- Anchors a cable bundle just before it enters a hollow rolling joint. Beyond the anchor the bundle twists ±180°.
- Datum: the roll axis, where it crosses the housing's rear face.
- The bundle is 8 mm thick and must stay centred on the axis. It is tied 33 mm behind the face.
- The housing offers one M6 thread, 33.5 mm above the axis, in a tongue 20 mm wide.
- To one side a motor's flat flank stands 16 mm from the axis. A cap closes the space 69 mm behind the face.
- Allow 20 N of pull at the tie. Dry, closed space.
- 1,000 a year.

All this part does is put a narrow surface beside the axis, so it is one strip of 2 mm mild steel, 12 mm wide, laser-cut, folded once and zinc-plated.

The short limb lies on the tongue under a single M6 screw, whose 10 mm head fits the width. The other limb stands 40 mm back from the face, 7 mm past the tie. Its near side is 4.5 mm from the axis, so an 8 mm bundle strapped against it sits within 0.5 mm of centre and twists without whipping.

At 12 mm wide the strip stays 10 mm clear of the motor. A pull of 20 N at 33 mm bends it with 660 N mm; over a section modulus of 8 mm³ that is 83 MPa, well under the steel's 235.

CAD program (OpenSCAD, mm):

```openscad
// Harness bracket. The origin is the middle of the screw hole, on the tongue's face and 33.5 above the roll axis; x points to that axis, and z back from the face.

$fn = 96;

CLEAR_6 = 6.6;  // clearance hole of an M6 screw
t = 2;          // sheet
r = 2;          // inner radius
x0 = -6;        // outside ends of the base
x1 = 29;
leg1 = 40;      // height of the leg
TIE_W = 12;
eps = 0.01;

// A rectangle from (x0, 0) to (x1, h) with its lower right corner rounded.
module rounded_corner(x0, x1, h, r) {
    hull() {
        translate([x0, 0]) square([x1 - x0 - r, h]);
        translate([x0, r]) square([x1 - x0, h - r]);
        translate([x1 - r, r]) circle(r);
    }
}

// A strip along x with its right end folded up.
module fold(width) {
    rotate([90, 0, 0])
        linear_extrude(width, center = true)
            difference() {
                rounded_corner(x0, x1, leg1, r + t);
                translate([0, t])
                    rounded_corner(x0 - eps, x1 - t, leg1 - t + eps, r);
            }
}

module pierce(d) {
    translate([0, 0, -eps]) cylinder(d = d, h = t + 2 * eps);
}

difference() {
    fold(TIE_W);
    pierce(CLEAR_6);
}
```
